The carrier is the output of a greased planetary servo gearbox, 5,000 a year; measured from its front tip, it ends in a plain 22 k6 shaft 36 mm long with an M8 centre hole, and runs in a 35 × 62 × 14 bearing at 41 to 55 mm and a 50 × 72 × 12 bearing at 92 to 104 mm. It holds three planets, 23.2 mm across and 15.8 wide, equally spaced on an 18 mm radius, each on a 10 m6 × 30 pin between 1 mm washers 18 across, while a 16 mm sun with an 18 mm nose behind it enters from the rear as far as 69.5 mm, and the whole slides forward through a toothed ring 56.4 mm inside. Worst loads are 51 N m, 945 N a pin, 2,400 N radial at mid-shaft and 1,900 N axial push.

Shaft and planet cage are one piece, so no joint carries the 51 N m. I forge it in 42CrMo4 and use it as tempered: a 55 mm bar would weigh about 2 kg, while the stepped shape before boring is 1.1 kg.

The cage is 55 across, which clears the ring by 0.7 a side. Three windows, 28 wide and 18 long, take planet and washers with 0.2 end play. Their 4.5 corners leave a flat 19 wide for the 18 mm washers.

Each pin is held at both ends, in walls of 7 and 5. Its hole starts at the rear face and is 10.2 wide through the bearing journal, so the pin is pressed only where it is held. A 21 mm bore, 40 deep, admits sun and nose.

Grooves beside both journals take retaining rings. The shaft's root has a 1 mm fillet, where nominal bending reaches 41 MPa; the notch raises that about 2.1 times, to 87 MPa, which tempered 42CrMo4 bears easily. Journals and shaft are ground.

The model, in FreeCAD:

```python
"""Carrier."""

import math
import FreeCAD as App
import Part
from FreeCAD import Vector

EDGE = 0.5
K_FIT = 0.01
PITCH = {2.5: 0.45, 3: 0.5, 4: 0.7, 5: 0.8, 6: 1, 8: 1.25}
TAP_DRILL = {2.5: 2.05, 3: 2.5, 4: 3.3, 5: 4.2, 6: 5, 8: 6.8}
DRILL_POINT = 140
B6007, B61910 = (35, 62, 14), (50, 72, 12)  # bore, outside, width; sealed, greased for life, clearance C3
SHAFT_CLIPS = {35: (33, 1.5, 5.6, 3.9, 2.5, 5), 20: (19, 1.2, 4, 2.6, 2, 3.6), 16: (15.2, 1, 3.7, 2.2, 1.7, 3.3)}  # DIN 471: groove, thickness, lug, back, hole, gap
SNAP_RINGS = {50: (48.8, 1.5, 2.3), 25: (24, 1.2, 1.5), 24: (23, 1.2, 1.5)}  # series WR, without lugs: groove, thickness, radial width
JOURNAL = {bearing: bearing[0] + K_FIT for bearing in (B6007, B61910)}  # k5; every outer ring slides in its seat
UNDERSIZE = 0.02
CLIP_PLAY = 0.1
MODULE = 0.8
SUN_TEETH, PLANET_TEETH, PLANETS = 18, 27, 3
ORBIT = MODULE * (SUN_TEETH + PLANET_TEETH) / 2
PLANET_ANGLES = [90 + 360 / PLANETS * k for k in range(PLANETS)]
PIN_D = 10
PIN_L = 30
OUT_D, OUT_L, OUT_ROOT_R, SHOULDER_L = 22 + K_FIT, 36, 1, 5  # k6
OUT_THREAD, OUT_THREAD_DEPTH, OUT_CENTRE_D = 8, 19, 12  # DIN 332 DS M8
ABUT_D, ABUT_L = 41, 7
CAGE_D, CAGE_FRONT, WINDOW_L, CAGE_REAR, CAGE_JOURNAL_L = 55, 7, 18, 5, 15.5
WINDOW_W, WINDOW_R, WINDOW_FLOOR, CAGE_BORE, CAGE_BORE_DEPTH = 28, 4.5, 5, 21, 40
PIN_WAY_D, PIN_REAMED, PIN_DRILLED = PIN_D + 0.2, CAGE_JOURNAL_L + PIN_L + 0.2, CAGE_JOURNAL_L + PIN_L + 0.8  # the pins pass the journal freely
CLIP_AT = OUT_L + SHOULDER_L
ABUT_AT = CLIP_AT + B6007[2]
CAGE_AT = ABUT_AT + ABUT_L
WINDOW_AT = CAGE_AT + CAGE_FRONT
CAGE_END = WINDOW_AT + WINDOW_L + CAGE_REAR
CARRIER_L = CAGE_END + CAGE_JOURNAL_L
ORIGIN, X_AXIS, Z_AXIS = Vector(0, 0, 0), Vector(1, 0, 0), Vector(0, 0, 1)


def tan(degrees):
    return math.tan(math.radians(degrees))


def polar(r, degrees):
    return r * math.cos(math.radians(degrees)), r * math.sin(math.radians(degrees))


def chamfered(profile):
    """(diameter, z) points; a third number chamfers that corner."""
    points = []
    for k, (d, z, *size) in enumerate(profile):
        if not size:
            points.append((d, z))
            continue
        for other in (profile[k - 1], profile[(k + 1) % len(profile)]):
            share = size[0] / math.hypot((other[0] - d) / 2, other[1] - z)
            points.append((d + (other[0] - d) * share, z + (other[1] - z) * share))
    return points


def turned(profile):
    """The profile's half section, revolved about the z axis."""
    points = [Vector(d / 2, 0, z) for d, z in chamfered(profile)]
    section = Part.Face(Part.makePolygon(points + points[:1]))
    return section.revolve(ORIGIN, Z_AXIS, 360)


def groove(d, floor_d, z, width):
    return turned([(d, z), (floor_d, z), (floor_d, z + width), (d, z + width)])


def drill_depth(thread, depth):
    return depth + 2 * PITCH[thread]


def blind_hole(d, depth, thread=0, thread_depth=0):
    """Runs from z = 0 down, and ends in the drill's point."""
    mouth = [(thread, 0), (thread, -thread_depth), (d, -thread_depth)] if thread else [(d, 0)]
    return turned([(0, 0), *mouth, (d, -depth), (0, -depth - d / 2 / tan(DRILL_POINT / 2))])


def tapped(thread, depth):
    return blind_hole(TAP_DRILL[thread], drill_depth(thread, depth), thread, depth)


def centre_cone(d, thread):
    """60 degree centre in a shaft's end."""
    height = (d - thread) / 2 / tan(30)
    return Part.makeCone(thread / 2, d / 2, height, Vector(0, 0, -height))


CARRIER_SHAFT = [(0, 0), (OUT_D, 0, 1), (OUT_D, OUT_L), (JOURNAL[B6007], OUT_L, EDGE), (JOURNAL[B6007], ABUT_AT), (ABUT_D, ABUT_AT), (ABUT_D, CAGE_AT), (CAGE_D, CAGE_AT, EDGE)]
CARRIER_CAGE = [(CAGE_D, CAGE_END, 0.3), (JOURNAL[B61910], CAGE_END), (JOURNAL[B61910], CARRIER_L, EDGE), (CAGE_BORE, CARRIER_L), (CAGE_BORE, CARRIER_L - CAGE_BORE_DEPTH), (0, CARRIER_L - CAGE_BORE_DEPTH)]
CARRIER_GROOVES = [(JOURNAL[B6007], SHAFT_CLIPS[35][0], CLIP_AT - SHAFT_CLIPS[35][1] - CLIP_PLAY, SHAFT_CLIPS[35][1] + CLIP_PLAY),
                   (JOURNAL[B61910], SNAP_RINGS[50][0], CAGE_END + B61910[2], SNAP_RINGS[50][1] + CLIP_PLAY)]
PIN_HOLES = [polar(ORBIT, a) for a in PLANET_ANGLES]

carrier = turned(CARRIER_SHAFT + CARRIER_CAGE)
shoulder = [e for e in carrier.Edges if isinstance(e.Curve, Part.Circle) and abs(e.Curve.Center.z - OUT_L) < 0.1]
carrier = carrier.makeFillet(OUT_ROOT_R, [min(shoulder, key=lambda e: e.Curve.Radius)])
for slot in CARRIER_GROOVES:
    carrier = carrier.cut(groove(*slot))

window = Part.makeBox(CAGE_D / 2, WINDOW_W, WINDOW_L, Vector(WINDOW_FLOOR, -WINDOW_W / 2, WINDOW_AT))
window = window.makeFillet(WINDOW_R, [e for e in window.Edges if e.BoundBox.XLength > 1])
for angle in PLANET_ANGLES:  # a window for each planet
    carrier = carrier.cut(window.rotated(ORIGIN, Z_AXIS, angle))

for radius, depth in [(PIN_WAY_D / 2, CAGE_JOURNAL_L), ((PIN_D - UNDERSIZE) / 2, PIN_REAMED), (PIN_D / 2 - 0.1, PIN_DRILLED)]:
    for x, y in PIN_HOLES:
        carrier = carrier.cut(Part.makeCylinder(radius, depth, Vector(x, y, CARRIER_L - depth)))

for hole in (tapped(OUT_THREAD, OUT_THREAD_DEPTH), centre_cone(OUT_CENTRE_D, OUT_THREAD)):
    carrier = carrier.cut(hole.rotated(ORIGIN, X_AXIS, 180))

result = carrier.removeSplitter()
Part.show(result)
```
